- A free roller that lets a hook run along a curtain rod of 16 to 38 mm.
- Datum: the roller's axis.
- Pin: 2 mm stainless, fixed, greased at assembly.
- Load: 16 N square to the axis, lasting, also when parked for weeks.
- Speed: the rod passes at 0.1 m/s.
- Room: a window 16.6 wide and 19.7 long. The hook's underside lies 3.8 from the axis on the rod's side, and the rod should stay about 4 clear of it.
- Drag counts: four rollers together may cost the drive no more than 2 N.
- It must run quietly and not mark paint.
- Household dust, no cleaning; 400,000 a year.

Drag decides the shape. On a plain pin it is the load times friction times pin radius over roller radius, so the roller should be as large as its window allows. At 16 mm across, four of them take 4 × 16 × 0.2 × 1 / 8 = 1.6 N. That is within the limit without ball bearings, which would cost far more at 400,000 a year. This size also holds the rod 4.2 mm off the hook.

Acetal runs well on greased steel and is soft enough for painted rods. It is injection moulded, parting round the middle, where the roller is widest; the draft makes a slight crown.

A solid roller would sink as it cools. So it has a rim of 1.4 mm, a web of 1.6 mm in the middle and a hub round the 2.2 mm bore. The hub stands 0.5 mm out at each end, which makes it 19 mm long. It rubs on the window's ends at a small radius, and the rim stays free.

CAD program (build123d, mm):

```python
"""Idler."""

import math
from build123d import *

DRAFT = 0.7
SLOPE = math.tan(math.radians(DRAFT))
PLAY = 0.2  # of the bore on the pin, on the diameter
ROLLER_D = 16
ROLLER_L = 18
IDLER_HUB = 2.4  # radius
PIN_D = 2

half, rim, hub, bore = ROLLER_L / 2, ROLLER_D / 2, IDLER_HUB, (PIN_D + PLAY) / 2
run = half * SLOPE
with BuildPart() as idler:
    with BuildSketch(Plane.XZ):
        Polygon((bore, 0), (rim, 0), (rim - run, half - 0.5), (rim - run - 0.5, half), (rim - 1.4, half), (rim - 1.4 - run, 0.8), (hub + run, 0.8),
                (hub, half + 0.5), (bore + run, half + 0.5), align=None)
        mirror(about=Plane.XZ)
    revolve(axis=Axis.Z)

result = idler.part
```
